Cover the metering board on the inside of a switchgear door, so that nobody touches it while changing fuses. Switching shocks must not shake the board's corners.

All in mm; x right, y back from the door's front, z up. The board spans x 262–408, z 120–193, with its rear face at y 7.6 and components up to 11 behind that. Cable plugs go in along its left edge, z 121–192. The door's inner face is at y 3. Four door pegs already support the board's front at x 290 and 404, z 129 and 188. For fixing there are two door bosses ending at y 13, at x/z 417/158 and 285/110, for 4.2 tapping screws.

With the door shut, the fuse links' metal grips start at y 24. The material must be flame-retardant; 3,000 pieces a year.

Components end at y 18.6 and the fuse grips start at y 24, so depth decides the shape. The inside floor lies at y 19 and the back at y 21: a 2 mm wall with 3 mm of air behind it.

I mould it as an open box in flame-retardant PC-ABS. Its walls are 2 mm and stand 0.7 mm outside the board. Four 3.5 mm pegs reach from the floor to the board's rear face, opposite the door's pegs, and steady its corners against the switching shock.

The left wall is open for the plugs, so that the harness can be connected with the case in place. The sides of that mouth lean 3 degrees, where the mould halves shut on each other. By y 18.6 this takes 0.8 mm off the mouth at each end, so one of just the plugs' height at the door, z 121–192, would stop them. I make it z 120–193 at the door; it still clears the plugs by 0.2 mm at y 18.6.

Two ears, 3 mm thick, stand out at y 13 and land on the door's bosses. Elsewhere the outer wall widens toward the door; under the ears that would be an undercut of 0.1 mm for the mould half that forms their front faces. So the wall under each ear leans 0.6 degrees the other way, which takes 0.2 mm off it at the door and leaves 1.8 mm. The flanks of these two shallow recesses lean 3 degrees, like the sides of the mouth. The outer rear edges are rounded, because hands pass there.

The part in build123d (millimetres):

```python
"""Module case."""

from build123d import *

WALL = 3
RIM = 2.5
DRAFT = 0.6
COVE, ROOT, SMALL_ROOT = 1.5, 1, 0.75  # inside radii of the mouldings
SHUT_OFF = 3  # lean of the faces beside which a mould's halves shut on each other
SMALL_CLEAR = 4.5
DOOR_BOSS_Y = 13
BOARD = (262, 408, 120, 193)
BOARD_Y = (6, 7.6)
BOARD_PEGS = [(x, z) for x in (290, 404) for z in (129, 188)]
CASE_BACK = 21
CASE_SCREWS = [(417, 158), (285, 110)]
CASE_MOUTH = (BOARD[0] - 5, BOARD[0] + 5, BOARD[2], BOARD[3])  # the plugs go in here; its lean takes 0.8 off each end
BRACKET_T = 3
AXES = {"X": Axis.X, "Y": Axis.Y, "Z": Axis.Z}
PLANES = {"X": Plane.YZ, "Y": Plane.XZ, "Z": Plane.XY}
OUT = Mode.SUBTRACT


def with_block(feature):
    """Lets a feature run round the block of a with statement, which stands where the feature yields."""
    class Block:
        def __init__(self, *sizes, **more):
            self.steps = feature(*sizes, **more)

        def __enter__(self):
            next(self.steps)

        def __exit__(self, error, *_):
            if error is None:
                next(self.steps, None)

    return Block


@with_block
def pad(axis, start, end, lean=0, mode=Mode.ADD, within=None, root=0, nose=0):
    """Extrudes the sketch of its block along an axis; with lean (draft) it narrows from start to end.
    root is the radius in which it meets the piece, nose the radius round its end."""
    way = AXES[axis].direction
    with BuildSketch(Plane(way * start, PLANES[axis].x_dir, PLANES[axis].z_dir), mode=Mode.PRIVATE) as drawn:
        yield
    bodies = [Solid.extrude(face, way * (end - start)) for face in drawn.sketch.faces()]
    if lean:
        neutral = Plane(way * start, z_dir=way * (end - start))
        bodies = [b.draft([f for f in b.faces() if abs(f.normal_at().dot(way)) < 0.5], neutral, lean) for b in bodies]
    if nose:
        bodies = [b.fillet(nose, b.faces().sort_by(Axis((0, 0, 0), way * (end - start)))[-1].edges()) for b in bodies]
    add([b & within for b in bodies] if within else bodies, mode=mode)
    if root:
        round_root(root)


def round_root(radius):
    """Fillets the inside corners that the last feature made."""
    new, normals = set(edges(Select.LAST)), {}
    for face in faces():
        for edge in (e for e in face.edges() if e in new):
            normals.setdefault(edge, []).append(face.normal_at(edge @ 0.5))
    fillet([edge for edge, sides in normals.items() if sides[0].cross(sides[-1]).dot(edge % 0.5) < -0.5], radius)


def pocket(axis, start, end, lean=0, nose=0):
    return pad(axis, start, end, lean, OUT, nose=nose)


def rect(u0, u1, v0, v1, r=0, grow=0, mode=Mode.ADD):
    size = abs(u1 - u0) + 2 * grow, abs(v1 - v0) + 2 * grow
    with Locations(((u0 + u1) / 2, (v0 + v1) / 2)):
        RectangleRounded(*size, r, mode=mode) if r else Rectangle(*size, mode=mode)


def discs(places, diameter, mode=Mode.ADD):
    with Locations(*places):
        Circle(diameter / 2, mode=mode)


def case_ears():
    (xa, za), (xb, zb) = CASE_SCREWS
    rect(BOARD[1], xa + 6, za - 7, za + 7, r=2)
    rect(xb - 7, xb + 7, zb - 6, BOARD[2], r=2)


with BuildPart() as case:
    with pad("Y", WALL, CASE_BACK, DRAFT, nose=RIM):
        rect(*BOARD, r=3, grow=2.7)
    with BuildPart(mode=Mode.PRIVATE) as recesses:  # the mould half that forms the ears' front faces draws out here
        with pad("Y", DOOR_BOSS_Y, WALL, -SHUT_OFF):
            case_ears()
        with pocket("Y", DOOR_BOSS_Y, WALL, DRAFT):  # leaves a wall that thins toward the door
            rect(*BOARD, grow=2.58)
    add(recesses.part, mode=OUT)
    with pad("Y", DOOR_BOSS_Y, DOOR_BOSS_Y + BRACKET_T):
        case_ears()
        discs(CASE_SCREWS, SMALL_CLEAR, OUT)
    with pocket("Y", WALL, CASE_BACK - 2, DRAFT, nose=ROOT):
        rect(*BOARD, r=COVE, grow=0.7)
    with pocket("Y", WALL, CASE_BACK - 2, SHUT_OFF):
        rect(*CASE_MOUTH)
    with pad("Y", CASE_BACK - 2, BOARD_Y[1], DRAFT, root=SMALL_ROOT):
        discs(BOARD_PEGS, 3.5)

result = case.part
```
